- Forms one long side of a rail trolley's frame and covers its two wheels. 48 a year.
- Datum: top face, middle of the length, and the face toward the trolley's open bay.
- It fits between two end beams 1,340 mm apart. A 50 mm deck is welded to the bay side, flush with the top.
- Two 50 mm axles cross it at 550 mm either side of the middle, 120 mm below the top. They are lifted in from below with their bearings on.
- Each flanged bearing has two M16 bolts, 78.5 mm either side of the axle. A 15 mm stiffening plate lies behind the bearings.
- A grease nipple, 52 mm along and 52 mm above each axle, must be reached from the bay.
- Wheels: 216 mm over the flange, 75 to 145 mm outward of the bay face; axle ends reach 159 mm.
- Sensor leads in 20 mm grommets pass at 330 mm either side, 80 mm down.
- The two wheels together carry up to 24 kN.

The part has to carry bearings on one side of the wheels and guard them on the other, so a channel with its legs down does both. I laser-cut it from 8 mm S235 and fold it 200 mm wide and 1,340 long.

The wheel flange rises to 12 mm below the top face. An 8 mm back leaves 4 mm over it. The outer leg is 180 mm deep and stands well clear of the axle ends. The inner leg is only 160, because with two full legs the second fold would foul the ram of the press brake.

Two 66 mm slots, open at the bottom, let each axle rise into place with its bearings. The 17.5 mm bolt holes beside them, the 28 mm grease holes and the 20 mm grommet holes are cut in the flat with the slots, so all keep their place to the axles. The lower edges of both legs are broken by 0.3 mm, since hands reach under them.

The model, in CadQuery:

```python
"""Side member. The lower edges of both legs are broken.

It is drawn upside down: z runs down from the top face, y = 0 is the middle of its width, and the bay face is y = -100.
"""

import math
import cadquery as cq

EDGE_BREAK = 0.3
CLEAR = {4: 4.5, 5: 5.5, 6: 6.6, 8: 9, 10: 11, 12: 13.5, 16: 17.5}
RAIL = 40
TROLLEY_L = 1500
FRAME_H = 180
DECK_Z = 260
SIDE_W, SIDE_T, SIDE_R = 200, 8, 10
SHORT_LEG = 160  # the inner leg; at this depth it clears the ram of the press brake
END_BEAM_W = 80
BAY_L = TROLLEY_L - 2 * END_BEAM_W
WHEEL_D = 200
AXLE_Y = 550
AXLE_SLOT = 66
AXLE_Z = RAIL + WHEEL_D / 2
UNIT_BOLTS = 157
NIPPLE_R, NIPPLE_ANGLE, GREASE_HOLE = 74, 45, 28  # each unit's elbow nipple looks into the open bay
GROMMET_Y = 330
GROMMET_Z = 180
GROMMET_D = 20
SIDES = (-1, 1)


def polar(radius, angle):
    return radius * math.cos(math.radians(angle)), radius * math.sin(math.radians(angle))


def channel_section(w, h, t, r):
    """A folded channel across x: its back lies on z = 0 and its legs point up."""
    outer = r + t
    return (
        cq.Workplane("YZ")
        .moveTo(-w / 2, h)
        .lineTo(-w / 2, outer)
        .tangentArcPoint((-w / 2 + outer, 0), relative=False)
        .lineTo(w / 2 - outer, 0)
        .tangentArcPoint((w / 2, outer), relative=False)
        .lineTo(w / 2, h)
        .lineTo(w / 2 - t, h)
        .lineTo(w / 2 - t, outer)
        .tangentArcPoint((w / 2 - outer, t), relative=False)
        .lineTo(-w / 2 + outer, t)
        .tangentArcPoint((-w / 2 + t, outer), relative=False)
        .lineTo(-w / 2 + t, h)
        .close()
    )


def pair(place, apart):
    """Two places on the x of a place."""
    return [(place[0] + side * apart / 2, place[1]) for side in SIDES]


def side_channel():
    """A channel that covers two wheels; the axles rise into slots in its inner leg."""
    member = channel_section(SIDE_W, FRAME_H, SIDE_T, SIDE_R).extrude(BAY_L / 2, both=True)
    member = member.cut(
        cq.Workplane("XY", origin=(-BAY_L / 2, -SIDE_W / 2, SHORT_LEG))
        .box(BAY_L, SIDE_W / 2, FRAME_H - SHORT_LEG, centered=False)
    )

    axle_z = DECK_Z - AXLE_Z
    axles = [(x, axle_z) for x in (-AXLE_Y, AXLE_Y)]
    dx, dz = polar(NIPPLE_R, -NIPPLE_ANGLE)
    bay_face = cq.Workplane("XZ", origin=(0, -SIDE_W / 2, 0))
    openings = (
        bay_face
        .pushPoints([(x, FRAME_H) for x, _ in axles])
        .slot2D(2 * (FRAME_H - axle_z) + AXLE_SLOT, AXLE_SLOT, 90)
        .pushPoints([p for axle in axles for p in pair(axle, UNIT_BOLTS)])
        .circle(CLEAR[16] / 2)
        .pushPoints([(x + dx, z + dz) for x, z in axles])
        .circle(GREASE_HOLE / 2)
        .pushPoints(pair((0, DECK_Z - GROMMET_Z), 2 * GROMMET_Y))
        .circle(GROMMET_D / 2)
        .extrude(-SIDE_T)
    )
    return member.cut(openings)


result = (
    side_channel()
    .edges("|X")
    .filter(lambda e: e.Center().z > SHORT_LEG - 1)
    .chamfer(EDGE_BREAK)
)
```
